- Fixed axle for a gripper jaw that rocks 6 degrees, about two million times, in a slotted aluminium fork.
- Datum: top of the slot's lower lip, z = 0. The lip has a 6.6 mm hole.
- Upper lip: reamed 9 mm hole. Above it, at z = 9.8, is the floor of a recess for an M6 cap screw's head.
- The screw and a nut under the lower lip hold the axle. They must not squeeze the slot shut, or the jaw jams.
- Jaw: bronze bush, 9.0 mm bore, just above the lower lip.
- Side load from the jaw: about 360 N.
- The lower lip is 7075 and may see about 300 MPa; the screw is tightened to 5 N m.
- Coolant and fine chips get in. Workshop staff will refit it, and may put it in either way up.
- 400 a year, two per gripper.

If the screw clamped both lips, it would close the slot on the jaw. The sleeve is therefore 10 mm long and stands 0.2 mm above the recess floor. The screw's head presses on the sleeve, the sleeve presses on the lower lip, and the upper lip only steadies it.

It is turned and drilled from 420 stainless, hardened and ground to 8.97 mm, which slips into the 9 mm hole and runs in the bronze bush. The bore is 6.2 mm for the M6 screw.

Both ends of the bore are chamfered to 6.8 mm. That clears the fillet under the screw's head, and the sleeve can go in either way up.

The foot keeps about 21 mm² of contact. At 5 N m the screw pulls some 5.6 kN, so the lip sees about 260 MPa, inside its limit.

The model, in build123d:

```python
"""Pivot sleeve."""

from build123d import *

PIVOT_D, PIVOT_L, PIVOT_BORE = 9, 10, 6.2  # a screw and nut clamp each jaw's hardened sleeve to the lower lip
PIVOT_MOUTH = 6.8  # both ends of the sleeve's bore are chamfered to clear the fillet under an ISO 4762 M6 head
PIVOT_R = PIVOT_D / 2 - 0.015
PIVOT_CHAMFER = (PIVOT_MOUTH - PIVOT_BORE) / 2


def half_section(profile):
    """A face through points (r, z), to be revolved about Z."""
    return Face(Wire.make_polygon([(r, 0, z) for r, z in profile]))


r = PIVOT_BORE / 2
with BuildPart() as sleeve:
    revolve(half_section([(r, 0), (PIVOT_R - 0.2, 0), (PIVOT_R, 0.2), (PIVOT_R, PIVOT_L - 0.2), (PIVOT_R - 0.2, PIVOT_L), (r, PIVOT_L)]), Axis.Z)
    chamfer(sleeve.edges().filter_by(GeomType.CIRCLE).group_by(SortBy.RADIUS)[0], PIVOT_CHAMFER)

result = sleeve.part
```
